Everything slung under the drone hangs from this beam, which runs fore and aft across the floor of the battery bay.

Take the centre of its underside as datum. Upright panels face each other 220 mm fore and aft of it. Each has three holes for M6, at 0 and 32 mm to either side, 10 mm up. The cargo hook bolts on from below, through the bay's 2 mm floor sheet, with four M6 at ±30 mm across and ±46 mm along. A power box sits on top, on four M5 at ±32 mm across and ±20 mm along. Two battery packs rest on it 20 mm above the datum, centred 128 mm fore and aft.

In a hard pull-up the hook draws down with 1,305 N and each pack presses with 193 N. Mass matters. It sees rain and dust. 80 a year.

Packs at 20 mm and the floor sheet at zero set the depth, so width and pockets are what I can choose. I start from 6061 flat bar, 84 x 20 mm and 440 mm long.

The middle stays solid, because hook and power box both thread into it: M6 is 14 mm deep from below and M5 10 mm deep from above. Bending there is 131 N m, or about 26 MPa at the hook's threads.

Towards the ends there is metal to spare. Four pockets, 30 x 132 mm, are milled from below and leave a 4 mm top skin and three 8 mm ribs. At the pockets' inner ends 120 N m gives 57 MPa, still about a quarter of yield.

The last 24 mm at each end is solid again for three M6 threads, 16 mm deep. Each screw carries about 280 N in shear. The end threads are cut in a jig.

The model, in CadQuery:

```python
"""Load beam."""

import cadquery as cq

BAY_Y = 220
LOAD_W, LOAD_T, LOAD_SCREWS = 84, 20, (-32, 0, 32)
CARRIER_SCREWS = [(x, y) for x in (-32, 32) for y in (-20, 20)]
HOOK_SCREWS = [(x, y) for x in (-30, 30) for y in (-46, 46)]
PITCH = {3: 0.5, 4: 0.7, 5: 0.8, 6: 1.0, 8: 1.0, 16: 1.5}  # M8 and M16 are fine threads
SIDES = (1, -1)


def tap(body, origin, normal, points, size, depth):
    """A blind thread, drilled three pitches deeper."""
    face = cq.Workplane(cq.Plane(origin, (1, 0, 0), normal))
    return (
        body.copyWorkplane(face)
        .pushPoints(points)
        .hole(size, depth)
        .pushPoints(points)
        .hole(size - PITCH[size], depth + 3 * PITCH[size])
    )


pockets = (
    cq.Workplane("XY")
    .pushPoints([(x, s * 130) for s in SIDES for x in (-19, 19)])
    .rect(30, 132)
    .extrude(LOAD_T - 4)
    .edges("|Z")
    .fillet(8)
)

beam = cq.Workplane("XY").box(LOAD_W, 2 * BAY_Y, LOAD_T, centered=(True, True, False)).cut(pockets)
for s in SIDES:
    beam = tap(beam, (0, s * BAY_Y, LOAD_T / 2), (0, s, 0), [(x, 0) for x in LOAD_SCREWS], 6, 16)
beam = tap(beam, (0, 0, 0), (0, 0, -1), HOOK_SCREWS, 6, 14)
beam = tap(beam, (0, 0, LOAD_T), (0, 0, 1), CARRIER_SCREWS, 5, 10)

result = beam
```
